A potentiometer reports how far a pair of motor-driven fingers has closed. This gear turns its shaft.

- The driving pinion has 20 teeth, module 0.5, 25 degree pressure angle, profile shift +0.15, and is 3 mm wide. Its axis lies 14.5 mm away.
- The pinion turns 275 degrees over the full stroke. The potentiometer has 340 degrees of track and no stops.
- The gear sits on a ground steel seat, 4.52 mm in diameter and 3 mm long, between a 5.5 mm shoulder and a plate 0.1 mm beyond the seat. It must not creep on the shaft.
- A 4 mm shaft passes 12.3 mm from this gear's axis.
- It carries only the potentiometer's friction. Light grease, no dirt.
- One per product: 20 a year.

Centre distance and module leave one tooth count: 2 x 14.5 / 0.5 - 20 = 38. The potentiometer then turns 275 x 20/38 = 145 degrees, well inside its track. A profile shift of -0.15 balances the pinion's and keeps the centre distance.

The tips come to 19.85 mm, which passes the neighbouring shaft by 0.4 mm. With so little room I add nothing outside the teeth.

There is hardly any load, so the wheel needs no hardened steel. I turn a blank of 6061 aluminium and hob it. It is a plain disc, 3 mm thick like the pinion, without a hub, since shoulder and plate leave no length for one. The 4.5 mm bore is pressed on the seat with 0.02 mm of interference, enough for a torque this small.

The part in FreeCAD (millimetres):

```python
"""Pot wheel."""

import math
import FreeCAD as App
import Part
from FreeCAD import Vector


def polar(origin, radius, degrees):
    return (origin[0] + radius * math.cos(math.radians(degrees)), origin[1] + radius * math.sin(math.radians(degrees)))


LEAD = 0.3  # lead-in of the bore
BACKLASH, PRESSURE_ANGLE = 0.05, 25
POT_WHEEL = (0.5, 38, -0.15)


def tip_d(gear):
    return gear[0] * (gear[1] + 2 + 2 * gear[2])


SHAFT_END = 10.9
POT_GEAR = (-SHAFT_END, -7.9)
THUMB_SEAT = 4.5


def teeth(gear, z):
    """An involute spur gear with a tooth on +X."""
    module, count, shift = gear
    pitch, angle = module * count / 2, math.radians(PRESSURE_ANGLE)
    base, tip, root = pitch * math.cos(angle), tip_d(gear) / 2, pitch - module * (1.25 - shift)
    half = (math.pi / 2 + 2 * shift * math.tan(angle) - BACKLASH / module) / count + math.tan(angle) - angle

    def flank(radius, turn, way):
        roll = math.acos(min(base / radius, 1))
        return Vector(*polar((0, 0), radius, turn + way * math.degrees(half - math.tan(roll) + roll)), z)

    foot = max(base, root)
    edges = []
    for k in range(count):
        turn = k * 360 / count
        if foot > root:
            edges.append(Part.LineSegment(flank(root, turn, -1), flank(foot, turn, -1)).toShape())
        edges.append(Part.Arc(*[flank(r, turn, -1) for r in (foot, (foot + tip) / 2, tip)]).toShape())
        edges.append(Part.LineSegment(flank(tip, turn, -1), flank(tip, turn, 1)).toShape())
        edges.append(Part.Arc(*[flank(r, turn, 1) for r in (tip, (foot + tip) / 2, foot)]).toShape())
        if foot > root:
            edges.append(Part.LineSegment(flank(foot, turn, 1), flank(root, turn, 1)).toShape())
        edges.append(Part.LineSegment(flank(root, turn, 1), flank(root, turn + 360 / count, -1)).toShape())
    return Part.Face(Part.Wire(edges))


def holes(solid, points, z, d, depth, lead=0, upward=False):
    """Holes from the face at z, with a lead-in if they are seats."""
    direction = Vector(0, 0, 1 if upward else -1)
    for p in points:
        start = Vector(*p, z)
        solid = solid.cut(Part.makeCylinder(d / 2, depth, start, direction))
        if lead:
            solid = solid.cut(Part.makeCone(d / 2 + lead, d / 2, lead, start, direction))
    return solid


gear = POT_WHEEL
level = POT_GEAR
bore = THUMB_SEAT

wheel = teeth(gear, level[0]).extrude(Vector(0, 0, level[1] - level[0]))
wheel = holes(wheel, [(0, 0)], level[0], bore, level[1] - level[0], LEAD, True)

result = wheel
Part.show(result)
```
